- **Job:** close the end of a robot joint over its circuit board. It is opened for service and for freeing the brake by hand.
- **Barrel:** Ø90, cut off by a plane at 20°. The datum is the point where that plane crosses the barrel's axis; angles start at the high side.
- **Below the rim:** on the high side a side neck blends in with a 3 mm radius that starts right at the rim; 1 mm lower it stands out 0.2 mm from the barrel. Elsewhere some straight barrel is free.
- **Seal:** a foam strip on the rim, flush with the barrel's outside, 3.2 mm wide and 2 mm thick, to be squeezed to 1.4 mm.
- **Posts:** three with M3 threads, at radius 36 mm and 60°, 180° and 300°. Their tops are square to the axis, 19.1 mm above the datum.
- **Inside:** wires reach about 23 mm above the datum near the axis, and a brake rod 22.1 mm at radius 32.5 mm, 110°.
- **Surroundings:** dust, splashes and people's hands.
- **Number:** 6,000 a year.

At 6,000 a year a shell with a slanted edge, bosses and recesses belongs in an injection mould. PC-ABS is tough enough for knocks.

The wall is 2 mm, and the sides taper 5° so that the lid leaves the mould. The top stands 25.5 mm above the datum, so its inside is at 23.5 mm, just clear of the wires and the brake rod. Its outer edge has an 11 mm radius for the hands that touch it.

The slanted edge holds a rebate for the foam. The wall above it backs only about the outer 1.8 mm of the foam's 3.2 mm, so that part alone is squeezed and seals. A skirt 1 mm thick laps over the barrel with 0.4 mm of play. It dips 0.5 mm below the rim on the high side and about 2.3 mm on the low side. On the high side that leaves about 0.37 mm to the neck's blend. It needs that much: a moulding and a casting of this size can each be about 0.15 mm out on the radius, 0.3 mm together. With 0.2 mm of play the same dip would leave only about 0.16 mm, and a dip of 0.9 mm about 0.07 mm, so the skirt could ride up on the blend. The screws centre the lid, and the 0.2 mm of play in their holes lets it shift should the skirt touch on one side.

Three bosses come down to the posts. Their 1.8 mm floors carry the screw heads at the bottom of open scoops, so the posts stop the lid and fix the foam's squeeze.

CAD program (CadQuery, mm):

```python
"""Large lid. The brief's datum is at z = 31.5 on the z axis; x points to the high side, where the side neck ends in what is here called the port."""

import math
import cadquery as cq

CLEARANCE = {2: 2.4, 2.5: 2.9, 3: 3.4, 4: 4.5, 6: 6.6}
PAN_HEAD = {2.5: (5, 2.1), 3: (5.6, 2.4)}  # ISO 7045
PIN_DRAFT = 3
LID_WALL, LID_TAPER, LID_FLOOR = 2, 5, 1.8
BEAD, BEAD_HEIGHT, BEAD_DRAFT = 1.1, 1.2, 1
SKIRT, SKIRT_DIP, SKIRT_PLAY, LID_PROUD = 0.5, 1, 0.4, 0.3  # dip and play keep the skirt off the neck's blend
GASKET_FITTED = 1.4
BOARD, BOARD_LIFT = 1.6, 15


def tan(degrees):
    return math.tan(math.radians(degrees))


# z runs from output to lid and x to the side port; z = 0 is the port's axis.
r, out, rim, slope, top, crown, post_r, screw = 45, 61, 31.5, 20, 57, 11, 36, 3
roller_h, brim, spline_h = 14, 3, 14
stack, turns, bearing_h, lid_post = 25, 5, 7, 15

rim_top = rim + r * tan(slope)
roller_z = spline_h - out
gear_seat = roller_z + roller_h + brim
web = gear_seat + 4
stack_z = web + 1 + turns
deck = stack_z + stack + turns + 2
plate_top = deck + bearing_h
board_z = plate_top + BOARD_LIFT
board_top = board_z + BOARD
lid_seat = board_top + lid_post

rim_plane = cq.Plane((0, 0, rim), (1, 0, tan(slope)), (-tan(slope), 0, 1))

# The lid's edge: it laps over the barrel, least above the port.
skirt_slope = tan(slope + SKIRT_DIP)
skirt_plane = cq.Plane((0, 0, rim_top - SKIRT - r * skirt_slope), (1, 0, skirt_slope), (-skirt_slope, 0, 1))


def below(plane, lift=0):
    """A block that fills the space under a slanted plane."""
    return cq.Workplane(plane).workplane(offset=lift).rect(250, 250).extrude(-120)


def lid_cone(grow, height, taper=LID_TAPER):
    """A cone set off toward the port so that the slanted rim cuts it in the barrel's outline."""
    shift, rim_r = r * tan(slope) * tan(taper), r + LID_PROUD + grow
    return (
        cq.Workplane("XZ", origin=(shift, 0, 0))
        .polyline([(0, 0), (rim_r + rim * tan(taper), 0), (rim_r - (height - rim) * tan(taper), height), (0, height)])
        .close()
        .revolve(360, (0, 0, 0), (0, 1, 0))
    )


pocket, hole = PAN_HEAD[screw][0] / 2 + 0.3, CLEARANCE[screw] / 2
boss = 2 * pocket + 3.6

# outside
bead = lid_cone(BEAD, top, BEAD_DRAFT).intersect(below(rim_plane, GASKET_FITTED + BEAD_HEIGHT))
lid_outside = lid_cone(0, top).faces(">Z").edges().fillet(crown).union(bead).cut(below(skirt_plane))

# scoops for the screw heads, open toward the edge
scoops = (
    cq.Workplane("XY", origin=(0, 0, lid_seat + LID_FLOOR))
    .polarArray(post_r + 5, 60, 360, 3)
    .slot2D(10 + 2 * pocket, 2 * pocket)
    .extrude(crown, taper=-PIN_DRAFT)
)
screw_holes = (
    cq.Workplane("XY", origin=(0, 0, lid_seat))
    .polarArray(post_r, 60, 360, 3)
    .circle(hole)
    .extrude(LID_FLOOR)
)
lid_outside = lid_outside.cut(scoops).cut(screw_holes)

# the rebate that holds the gasket and laps loosely over the barrel; the screws centre the lid
rebate = lid_cone(SKIRT_PLAY - LID_PROUD, top, BEAD_DRAFT).intersect(below(rim_plane, GASKET_FITTED))

# screw bosses, joined to the wall
boss_end = boss - 2 * (top - lid_seat) * tan(PIN_DRAFT)
bosses = (
    cq.Workplane("XY", origin=(0, 0, lid_seat))
    .polarArray(post_r + 5, 60, 360, 3)
    .slot2D(10 + boss_end, boss_end)
    .extrude(top - lid_seat, taper=-PIN_DRAFT)
)
lid_room = (
    lid_cone(-LID_WALL, top - LID_WALL)
    .faces(">Z").edges().fillet(crown - LID_WALL)
    .union(rebate)
    .cut(bosses)
)

result = lid_outside.cut(lid_room)
```
